This part locks the hinge of a drone's folding receiver mast, by hand. All heights are from the platform that the mast stands on.

- The mast's foot has an M10 x 0.75 external thread from 3.6 to 7 mm. Above it a fork, 9 mm across, reaches 16.2 mm. On the side that the mast folds to, the fork's top is rounded about the hinge pin, which lies at 11.6 mm.
- The moving half has a 9 mm shoulder whose top is at 17.8 mm. The shoulder must be held down on the fork.
- Above that the mast is a 6 mm rod, with a cable tie round it from 58 mm up. Unlocked, the part slides up the rod by at least 14 mm and stays on the mast.
- An O-ring, 9 x 2 mm, lies below the thread between 2 and 3.6 mm and should resist loosening.
- The wind and landings bend the joint with 0.5 N·m.
- 120 a year.

I bridge the hinge with a long nut, because a tube over both halves also keeps them in line. It is round throughout and turned from 6061.

It starts at 3.6 mm, where its end face squeezes the 2 mm O-ring into 1.6 mm, by 20%. That drag keeps it from shaking loose. The thread is 5 mm long and engages the foot's 3.4 mm, four and a half turns. Above it the bore is 9.2 mm, with 0.1 mm all round the fork and shoulder.

A lip at the top, 1.5 mm thick with a 6.2 mm hole, bears on the shoulder and passes the rod. Toward its folding side the mast tips about the hinge, and the lip holds it by the shoulder's far edge, 4.5 mm away. There the joint's 0.5 N·m pulls with about 111 N, which is little for an M10 thread. The length comes to 15.7 mm. From there the nut can rise about 39 mm before it meets the tie. The outside is 12.6 mm, enough for finger and thumb and 1.3 mm of wall at the thread.

CAD program (OpenSCAD, mm):

```openscad
// Mast nut. Z = 0 is its lower end, 3.6 above the platform when locked.

$fn = 96;

LEAD_IN = 0.5;
MAST_THREAD = 10;
MAST_THREAD_FROM = 3.6;
MAST_PIVOT = 11.6;
MAST_KNUCKLE = 4.6;
MAST_SHOULDER_T = 1.6;
MAST_NUT_D = 12.6;
MAST_NUT_BORE = 9.2;
MAST_NUT_LIP = 1.5;
MAST_NUT_LIP_D = 6.2;
MAST_NUT_THREAD_L = 5;
MAST_ROD_AT = MAST_PIVOT + MAST_KNUCKLE + MAST_SHOULDER_T;
MAST_NUT_L = MAST_ROD_AT + MAST_NUT_LIP - MAST_THREAD_FROM;

r = MAST_NUT_D / 2;
lip = MAST_NUT_L - MAST_NUT_LIP;

// Radius and height of a round piece about Z.
module nut() {  // to be knurled outside; drawn plain
    rotate_extrude()
        polygon([
            [MAST_THREAD / 2, 0],
            [r - 0.3, 0],
            [r, 0.3],
            [r, MAST_NUT_L - LEAD_IN],
            [r - LEAD_IN, MAST_NUT_L],
            [MAST_NUT_LIP_D / 2, MAST_NUT_L],
            [MAST_NUT_LIP_D / 2, lip],
            [MAST_NUT_BORE / 2, lip],
            [MAST_NUT_BORE / 2, MAST_NUT_THREAD_L],
            [MAST_THREAD / 2, MAST_NUT_THREAD_L]
        ]);
}

nut();
```
